- Job: guide a robot's cables through a hollow, turning joint and keep them off the steel.
- Datum: the rear face of the joint's hollow shaft; forward is positive.
- Shaft: bore 58 mm from 0 to 100, then 48 mm to 143. The rear edge has a 1 mm chamfer.
- Forearm wall, bolted to the shaft: bore 46 mm from 143 to 156, then a wide, open drum.
- Equipment box, standing still behind the shaft: its wall lies from 18 to 23.5 mm behind the datum, with an 80 mm hole. The cables must be shut in from inside the box to the drum.
- Motion: shaft and forearm turn together, 190 degrees each way.
- Contents: a 9 mm sleeved bundle, which twists, and a 14 mm conduit.
- Fitting: from behind, with shaft and forearm already joined.
- 400 a year.

The cables rub as they twist, so the inside must be smooth and tough: moulded PA6, with walls of 1.5 to 2 mm over most of the length. Sharp inner edges at the ends and the slits would chafe the cables, so they are rounded: by 0.5 mm at the mouth and the slits, and by 0.8 mm at the front end.

The mouth is 74 mm wide and starts 28 mm behind the datum. It therefore reaches into the box and clears the 80 mm hole by 3 mm all round. A 63.6 mm shoulder stops on the shaft's rear face. From there the tube fits the 58 mm bore with 0.4 mm play, then tapers to 45.6 mm for the forearm's bore.

It goes in from behind and locks itself, so no fastener has to be reached inside the drum. Four slits make spring fingers, with a barb 0.6 mm high that snaps out behind the wall at 156. Taking a finger's curved section as 8 mm deep, the strain is 1.5 × 8 × 0.6 / 35² = 0.6%.

The barb sits 157 mm from the shoulder, which leaves 1 mm of end play. At exactly 156 mm there would be none, and a PA6 moulding of this length can easily come out 0.5 mm short: it wouldn't lock. With the barb at 157, such a short one still snaps in, with 0.5 mm to spare.

The bore is narrowest, 41.6 mm, at 105 mm. It widens both ways, so that one core draws out of each end.

CAD program (CadQuery, mm):

```python
"""J4 liner. It lies along z, forward positive; the brief's datum, the shaft's rear face, is at z = 110."""

import cadquery as cq

J4_REAR = 112
LINER_WALL, LINER_PLAY, LINER_BARB, LINER_SLIT, LINER_WAIST, LINER_MOUTH = 2, 0.4, 0.6, 35, 215, (74, 82)  # the mouth's diameter and place
LINER_FLOAT = 1  # end play between the barb and the forearm's wall, for a moulding that comes out short
LINER_EDGES = (0.5, 0.8, 0.5)  # rounding of the inner edges, which the cables rub: mouth, front end, slits
J4_SHAFT_MOUTH = 58
FORE_REAR = 250
FORE_END_WALL = 16
FORE_BORE = 46


def outline(points):
    """A sketch through corners (u, v) or (u, v, radius)."""
    corners = [p[:2] for p in points]
    sketch = cq.Sketch().polygon(corners + corners[:1])
    for u, v, r in [p for p in points if len(p) > 2]:
        sketch = sketch.vertices(cq.selectors.NearestToPointSelector((u, v, 0))).fillet(r).reset()
    return sketch


def spun(steps):
    """Revolves the half section (diameter, height) or (diameter, height, radius) about z."""
    section = outline([(s[0] / 2, *s[1:]) for s in steps])
    return cq.Workplane("XZ").placeSketch(section).revolve(360, (0, 0, 0), (0, 1, 0))


def liner_hollow():
    """The liner's inside, from its mouth. It is narrowest where its two cores meet."""
    (mouth, start), shaft, end = LINER_MOUTH, J4_REAR - 2, FORE_REAR + FORE_END_WALL + LINER_FLOAT + 4
    wide, d = (bore - LINER_PLAY - 2 * LINER_WALL for bore in (J4_SHAFT_MOUTH, FORE_BORE))
    return [(mouth - 2 * LINER_WALL + 0.4, start, LINER_EDGES[0]), (mouth - 2 * LINER_WALL, start + 12, 10), (wide + 6, shaft - 2.5, 2), (wide + 0.4, shaft - 1.5, 2), (wide, shaft + 12),
            (d + 1, shaft + 50), (d, LINER_WAIST), (d + 1, end, LINER_EDGES[1])]


def liner_body():
    (mouth, start), shaft, end = LINER_MOUTH, J4_REAR - 2, FORE_REAR + FORE_END_WALL + LINER_FLOAT
    wide, d = J4_SHAFT_MOUTH - LINER_PLAY, FORE_BORE - LINER_PLAY
    return spun([(mouth, start, 1), (mouth, start + 12, 12), (wide + 6, shaft, 1), (wide, shaft), (wide, shaft + 12), (d, shaft + 52), (d, end), (FORE_BORE + 2 * LINER_BARB, end),
                 (d - 0.4, end + 4), *liner_hollow()[::-1]])


barb, edge = FORE_REAR + FORE_END_WALL + LINER_FLOAT, LINER_EDGES[2]
root = barb - LINER_SLIT
liner = liner_body().rotate((0, 0, 0), (0, 0, 1), 45)  # turned, so that the seam of its revolved faces misses the slits
for plane in ("XZ", "YZ"):  # slits, so that the barb springs through the bore
    slit = outline([(-0.8, root, edge), (0.8, root, edge), (1.5, barb + 5), (-1.5, barb + 5)])
    liner = liner.cut(cq.Workplane(plane).placeSketch(slit).extrude(FORE_BORE, both=True))
roots = liner.edges("%CIRCLE").filter(lambda e: abs(e.Center().z - root) < 0.01)
liner = roots.sort(lambda e: e.radius())[:4].fillet(edge)  # from each slit's inner root edge the rounding runs on along both its sides

result = liner
```
